A laptop's touchpad, 104 mm wide and 61 mm deep, has to tip down at its front edge by 0.5 mm for a click, then come back. Design the part that carries and returns it.

The datum is the middle of the pad's rear edge, at the level of its underside. Two posts of the deck, 5.2 mm across and threaded M2, end at this level 3.2 mm behind the edge and 42 mm to each side. A third post, on the middle line and also 3.2 mm behind, passes down through it. The pad's underside is flat from 7 mm ahead of the edge to its front, 100 mm wide.

A 10 mm snap dome sits on the underside, 54.8 mm ahead on the middle line, and must stay free. A flat cable leaves 30.5 mm ahead and 20 mm left. Two deck stops, 8 mm wide, end at this level 1 to 2 mm beyond the front edge, 40 mm to each side; the pad must rise no further than these. A fixed bracket lies 1.3 mm below; a dimple on it, 0.8 mm high, bears on the dome and squeezes it by 0.05 mm at rest. The dome clicks at 1.1 N, and the pad weighs 28 g. 200,000 a year, for years of clicking.

Half a degree of tilt needs no pivot. A flat strip can bend that far, and it has no play to rattle.

One blank of stainless spring steel 301, 0.3 mm thick, is hinge and frame in one. Two leaves, each 15 mm wide, run from the screw posts to the pad. Between post and pad about 7.6 mm is free to bend, so the stress for an even bend is 190,000 x 0.3 x 0.0087 / (2 x 7.6) = 33 MPa, far below what this steel bears for life.

The leaves alone don't bring the pad all the way back. Pad and spring weigh 36 g, so 0.35 N hangs 28 mm ahead of the leaves' middle and bends them by 0.35 x 28 x 7.6 / (190,000 x 0.0675) = 0.0058 rad: the front edge, 58 mm ahead, would rest 0.34 mm low. The snap dome on its dimple lifts it to the stops. That takes 0.35 x 28 / 52 = 0.19 N, well under the 1.1 N at which it clicks, but the dome must give it when squeezed by only 0.05 mm. If it clicks after some 0.25 mm, as is usual for this size, even a straight rise gives 1.1 x 0.05 / 0.25 = 0.22 N there, and a dome is stiffest at first. The margin is thin, so check it on the maker's force curve before ordering the dome.

The 70 mm gap between the leaves clears the middle post. Ahead of them the blank becomes a frame glued under the pad, with a 30 x 80 mm window that lets the cable out and a 10.4 mm hole round the snap dome. Two tabs, 8 mm wide, reach 3 mm past the front edge and catch under the deck's stops.

It stays flat, so stamping finishes it. With the 0.5 mm of travel it uses 0.8 of the 1.3 mm below the pad.

CAD program (CadQuery, mm):

```python
"""Touchpad spring. Two leaves, each with its screw, a frame under the pad and two stop tabs

The brief's datum lies at (194.2, -55.3, 0.3); x runs to the pad's front edge, y to the right and z up
"""

import cadquery as cq

PAD_X, PAD_Y, PAD_L, PAD_W = 224.7, -55.3, 61, 104  # touchpad
PAD_SCREWS, LEAF_SPRING_T = [(191, PAD_Y + y) for y in (-42, 42)], 0.3
CLICK = (249, PAD_Y)
CLICK_D = 10

rear, front, rail = PAD_X - PAD_L / 2, PAD_X + PAD_L / 2, PAD_SCREWS[0][0]


def rounded_plate(points, length, width, radius):
    return (
        cq.Workplane("XY")
        .pushPoints(points)
        .rect(length, width)
        .extrude(LEAF_SPRING_T)
        .edges("|Z")
        .fillet(radius)
    )


plate = rounded_plate([((rail - 3 + front) / 2, PAD_Y)], front - rail + 3, PAD_W - 4, 2)
tabs = rounded_plate([(front, PAD_Y + y) for y in (-40, 40)], 6, 8, 1)
notch = rounded_plate([(rear - 4, PAD_Y)], 20, 70, 1)
window = rounded_plate([(PAD_X - 1, PAD_Y)], 30, 80, 3)

spring = (
    plate.union(tabs)
    .cut(notch)
    # corners at the mouth of the notch
    .edges("|Z")
    .edges(cq.selectors.BoxSelector((rail - 4, PAD_Y - 36, -1), (rail - 2, PAD_Y + 36, 1)))
    .fillet(1)
    .cut(window)
)
spring = spring.pushPoints([CLICK]).circle(CLICK_D / 2 + 0.2).cutBlind(LEAF_SPRING_T)
spring = spring.pushPoints(PAD_SCREWS).circle(1.2).cutBlind(LEAF_SPRING_T)

result = spring
```
